- Job: clamp the outer ring of a crossed roller bearing in the forearm of a wafer-handling arm, at elbow and wrist.
- Datum: the forearm's underside is z = 0, with z upward into the arm.
- Bearing: 15 × 26 × 5 mm, its lower face at z = 4.5 mm. The outer ring rests against a shoulder above, and may be touched only outside 22 mm diameter.
- Forearm: stainless steel 420, threaded M30 × 1 from below, 6 mm deep.
- Through the middle passes a part 18.5 mm across that turns with the inner ring.
- At the elbow, the neighbouring arm turns 1 mm below the forearm's underside, so nothing may stand out there.
- Load: a tilting moment of about 6 N m at the joint with the arm stretched out, an estimate.
- Vacuum. The joint must come apart for a bearing change.
- Quantity: 200 a year.

A threaded ring clamps the bearing evenly and needs no room for screws. It is turned from 304 stainless steel, which suits vacuum without a coating. The forearm is stainless too, and bare stainless threads can seize, so the thread gets a film of vacuum grease before it goes in.

The ring is 4.5 mm high, so it ends flush with the forearm's underside and keeps the full 1 mm to the arm below. The M30 × 1 thread covers 4.2 mm of that. The last 0.3 mm, next to the bearing, is relieved to 28.4 mm.

The bore is 22 mm. The ring therefore presses on the outer race from 22 to 26 mm diameter and leaves 1.75 mm round the turning part in the middle. The 6 N m tilt acts across that 24 mm mean diameter as about 6000 / 24 = 250 N, a small load for four turns of M30 thread.

The joint swings to and fro, and one turn back would use up the whole 1 mm to the arm below. So the ring has two half-round notches in its lower edge, 3 mm wide and 2 mm deep. Once it is tight, they are wiped free of grease, together with the forearm's thread behind them, and filled with low-outgassing epoxy, flush with the underside. A mere dab in the 0.3 mm edge chamfer would have too little to hold: 3 mm of it grips only 0.9 mm² of the forearm.

In the notches it grips about 2 × 3 × 2 = 12 mm² of the forearm, 15 mm from the axis. At 10 MPa, a careful figure for epoxy on clean steel, that holds 12 × 10 × 15 = 1800 N mm. Even with no friction in the thread, a clamp load of 2000 N would turn the ring back with only 2000 × 1 / 2π = 320 N mm. The epoxy is chipped out for a bearing change.

A hexagon or rim would stand in the neighbour's way. A pin spanner turns the ring instead, by two blind holes 2 mm wide and 2 mm deep, 26 mm apart.

The model, in build123d:

```python
"""Bearing retainer. Here z = 0 is the bearing's lower face, 4.5 mm above the forearm's underside."""

from build123d import *

UP = (0, 0, 1)
SIDES = (-1, 1)
ADD, CUT = Mode.ADD, Mode.SUBTRACT
FROG_SHOULDER_D = 22
RETAINER_THREAD, RETAINER_THREAD_L, RETAINER_H = 30, 4.2, 4.5
SPANNER_HOLE_D = 2
RETAINER_SPANNER_R = 13
LOCK_NOTCH_D, LOCK_NOTCH_DEEP = 3, 2


def outline(points, r=0):
    with BuildSketch() as sketch:
        Polygon(*points, align=None)
        if r:
            fillet(sketch.vertices(), r)
    return sketch.sketch


def disc(d, z0, z1, at=((0, 0),), mode=ADD):
    with Locations(*[(x, y, (z0 + z1) / 2) for x, y in at]):
        Cylinder(d / 2, abs(z1 - z0), mode=mode)


def bore(d, z0, z1, at=((0, 0),)):
    disc(d, z0, z1, at, CUT)


def turned(z0, *steps, leads=(0, 0), mode=ADD):
    """A stepped round body or bore from z0 on: each step is a diameter and the height at which it ends; leads chamfer its two ends."""
    points, z = [], z0
    for d, end in steps:
        points += [(d / 2, z), (d / 2, end)]
        z = end
    for lead, way in zip(leads, (1, -1)):
        (r, end), *rest = points
        points = ([(r - lead if mode == ADD else r + lead, end), (r, end + way * lead)] if lead else [(r, end)]) + rest
        points.reverse()
    revolve(Plane.XZ * outline([(0, z0), *points, (0, z)]), Axis.Z, mode=mode)


def drill_points(d, places, z, way):
    """The cones that a twist drill leaves at the floors of blind holes."""
    add([Solid.make_cone(d / 2, 0, 0.3 * d, Plane((*at, z), z_dir=way)) for at in places], mode=CUT)


def spanner_holes(r):
    return [(0, s * r) for s in SIDES]


# Screws into the forearm and clamps the bearing's outer ring against its shoulder
with BuildPart() as piece:
    turned(-RETAINER_H, (RETAINER_THREAD, RETAINER_THREAD_L - RETAINER_H), (RETAINER_THREAD - 1.6, 0), leads=(0.3, 0))
    bore(FROG_SHOULDER_D, -RETAINER_H, 0)
    bore(SPANNER_HOLE_D, -RETAINER_H, SPANNER_HOLE_D - RETAINER_H, spanner_holes(RETAINER_SPANNER_R))
    drill_points(SPANNER_HOLE_D, spanner_holes(RETAINER_SPANNER_R), SPANNER_HOLE_D - RETAINER_H, UP)
    bore(LOCK_NOTCH_D, -RETAINER_H, LOCK_NOTCH_DEEP - RETAINER_H, [(s * RETAINER_THREAD / 2, 0) for s in SIDES])  # filled with epoxy once the ring is tight

result = piece.part
```
